In the base gearbox of a robot arm, a coil spring pushes a turning shaft lengthwise to keep its gears free of play. We need the piece between spring and shaft.

Measure from the shaft's end face at mid-float. The hardened end is 25 mm across and turns at up to 200 rpm. Behind it is a blind bore, 27 mm in diameter and 34.5 mm deep. The spring stands on the bore's floor; it is 25 mm outside, 20 mm inside and 27 mm long as fitted, and presses with about 210 N.

The shaft floats 4 mm either way. Toward the spring, your piece must end its travel at 4 mm. The other way, the shaft's end draws back into a needle bearing of 25 mm bore that begins at the datum, and your piece must keep pushing. The room is packed with grease. 1,200 a year.

The piece has to push, follow and stop, so it has three diameters, turned from phosphor bronze bar. Bronze runs well on a hardened steel face in grease.

- **Nose, 12.5 mm across and 4.5 mm long.** It follows the shaft 4 mm into the needle bearing, and the head still stays 0.5 mm clear of the bearing. On its flat, about 111 mm², 210 N gives 1.9 MPa. A small nose also rubs slowly: 0.13 m/s at its edge.
- **Head, 26.8 mm across and 3 mm thick.** It takes the spring's end and is guided by the 27 mm bore with 0.1 mm a side.
- **Stem, 19.4 mm across and 23 mm long.** It keeps the spring centred with 0.3 mm a side. The fitted spring is 27 mm long, so the stem meets the floor after exactly 4 mm and ends the float.

Edges are broken by 0.3 mm.

CAD program (FreeCAD, mm):

```python
"""Main thrust pad.

z = 0 is the head's face toward the spring, and z points to the shaft. The shaft's end face at mid-float lies at z = 7.5.
"""

import FreeCAD as App
import Part
from FreeCAD import Vector

FLOAT = 4
FLOAT_ROOM = FLOAT + 0.5  # beside each floating gear: the shaft's end or the pad's stem stops first
MAIN_NEEDLE = dict(name="needle roller bearing RNA 4904", bore=25)
PAD_HEAD = 3  # of the thrust pad between spring and intermediate shaft; its nose follows the shaft, and its stem ends the float
PAD = PAD_HEAD + FLOAT_ROOM
SPRING = dict(wire=2.5, outer=25, fitted_length=27)
EDGE = 0.3

stem_end = FLOAT - SPRING["fitted_length"]
stem_r = (SPRING["outer"] - 2 * SPRING["wire"] - 0.6) / 2
head_r = (MAIN_NEEDLE["bore"] + 1.8) / 2
nose_r = MAIN_NEEDLE["bore"] / 4

stem = Part.makeCylinder(stem_r, -stem_end, Vector(0, 0, stem_end))
head = Part.makeCylinder(head_r, PAD_HEAD)
nose = Part.makeCylinder(nose_r, PAD - PAD_HEAD, Vector(0, 0, PAD_HEAD))
piece = stem.fuse([head, nose]).removeSplitter()

# chamfers on the square outside corners
corners = [(stem_r, stem_end), (head_r, 0), (head_r, PAD_HEAD), (nose_r, PAD)]
edges = [e for e in piece.Edges if isinstance(e.Curve, Part.Circle)
         and any(abs(e.Curve.Radius - r) < 0.001 and abs(e.Curve.Center.z - z) < 0.001 for r, z in corners)]
result = piece.makeChamfer(EDGE, edges)
Part.show(result)
```
